Job: the arm's half of a hand-tightened coupling on a six-rotor drone. It joins a thin arm tube to a socket on the body and is plugged and unplugged every working day, sometimes wet.

x = 0 is the socket's mouth; the arm lies toward +x. The socket bore is 34 H7 and 40 mm deep, with a counterbore 36.4 mm across in its mouth from x = −2.4 to 0 and a 3 mm dowel standing in it at x = −15.5, on the +y side. An O-ring of 33.5 × 1.5 mm rides on the arm's half and enters the counterbore. The body's half of the connector fills the bore from x = −40 to −33, and its nose, 30.6 mm across, reaches on to x = −11.3. The dowel must fix the arm's rotation before the contacts touch, 7.7 mm from home. The arm tube, 38.1 × 0.9 mm, starts at x = 5.

A captive nut pulls toward the body. It has a recess 44.3 mm across from x = 0 to 5, reached through its M44 × 1.5 thread, then a shoulder with a 38.6 mm bore. An O-ring of 41.5 × 1.5 mm lies in the recess. A connector 30.9 mm across sits inside at x = −11 to −1, with a 3 mm wide lug on the dowel's side ending at x = −7.

Load: 44 N m at the mouth, sized for double. 900 a year.

Three diameters do the work, so this is a turned part, cut from 6061-T6 tube and anodised, as bare aluminium would gall in the socket.

The pilot is 33.96 mm across and 32 mm long. Its 0.04 mm play lets it slide by hand while the length carries the bending. With a 31 mm bore its section modulus is 1,175 mm³, so 44 N m gives 37 MPa and the doubled load 75 MPa.

A 3.1 mm keyway runs in from the pilot's end to x = −7, with a flared mouth that guides the dowel in. It keys the arm 14.5 mm from home, well before the contacts. Its closed end also locates the connector's lug.

The flange, 41.8 × 5 mm, fills the nut's recess: the shoulder pulls on its back, and the O-ring drags round its rim. Behind it a 36.1 mm seat, 27 mm long, leaves 0.1 mm all round for epoxy in the tube. Four M3 threads back up the bond.

CAD program (FreeCAD, mm):

```python
"""Spigot."""

import math
import FreeCAD as App
import Part
from FreeCAD import Vector

PILOT_D, PILOT_L, PILOT_PLAY = 34, 32, 0.04  # H7/f7
FLANGE_D, FLANGE_T = 41.8, 5
SPIGOT_L, SPIGOT_BORE = 32, 31
KEYWAY_W, KEYWAY_END, KEYWAY_LEAD = 3.1, -7, 2
ARM_SCREW_X = 21
RADIAL_SCREWS = (45, 135, 225, 315)
TUBE_D, TUBE_WALL = 38.1, 0.9  # the arm tube, which goes over the seat
TUBE_SEAT = TUBE_D - 2 * TUBE_WALL - 0.2


def sin(degrees):
    return math.sin(math.radians(degrees))


def cos(degrees):
    return math.cos(math.radians(degrees))


def polar(r, degrees):
    return r * cos(degrees), r * sin(degrees)


def facing(point, way):
    """A place whose z axis points along way."""
    return App.Placement(Vector(*point), App.Rotation(Vector(0, 0, 1), Vector(*way)))


def radial(x, r, angle):
    """A place on a round piece along x, facing outward."""
    return facing((x, *polar(r, angle)), (0, *polar(1, angle)))


SPIGOT_OUTSIDE = [(-PILOT_L, PILOT_D / 2 - 0.6), (1.5 - PILOT_L, (PILOT_D - PILOT_PLAY) / 2), (0, (PILOT_D - PILOT_PLAY) / 2), (0, FLANGE_D / 2), (FLANGE_T - 1, FLANGE_D / 2),
                  (FLANGE_T, FLANGE_D / 2 - 0.4), (FLANGE_T, TUBE_SEAT / 2), (SPIGOT_L - 1, TUBE_SEAT / 2), (SPIGOT_L, TUBE_SEAT / 2 - 0.6)]
SPIGOT_INSIDE = [(SPIGOT_L, SPIGOT_BORE / 2 + 0.6), (SPIGOT_L - 0.6, SPIGOT_BORE / 2), (-PILOT_L, SPIGOT_BORE / 2)]


def keyway_outline():
    """Seen from the side, and run on past the pilot's end."""
    half, mouth = KEYWAY_W / 2, KEYWAY_LEAD - PILOT_L
    top, bottom = Vector(KEYWAY_END - half, 0, half), Vector(KEYWAY_END - half, 0, -half)
    sides = Part.makePolygon([
        top,
        Vector(mouth, 0, half),
        Vector(mouth - 2 * KEYWAY_LEAD, 0, half + 2 * KEYWAY_LEAD),
        Vector(mouth - 2 * KEYWAY_LEAD, 0, -half - 2 * KEYWAY_LEAD),
        Vector(mouth, 0, -half),
        bottom,
    ])
    end = Part.Arc(bottom, Vector(KEYWAY_END, 0, 0), top).toShape()
    return Part.Face(Part.Wire(sides.Edges + [end]))


points = [Vector(x, y, 0) for x, y in SPIGOT_OUTSIDE[::-1] + SPIGOT_INSIDE[::-1]]
profile = Part.Face(Part.makePolygon(points + points[:1]))
spigot = profile.revolve(Vector(0, 0, 0), Vector(1, 0, 0), 360)

screw = Part.makeCylinder(3 / 2, 12, Vector(0, 0, -6))  # M3
for a in RADIAL_SCREWS:
    spigot = spigot.cut(screw.transformed(radial(ARM_SCREW_X, TUBE_SEAT / 2, a).toMatrix()))

spigot = spigot.cut(keyway_outline().extrude(Vector(0, PILOT_D, 0)))

result = spigot
Part.show(result)
```
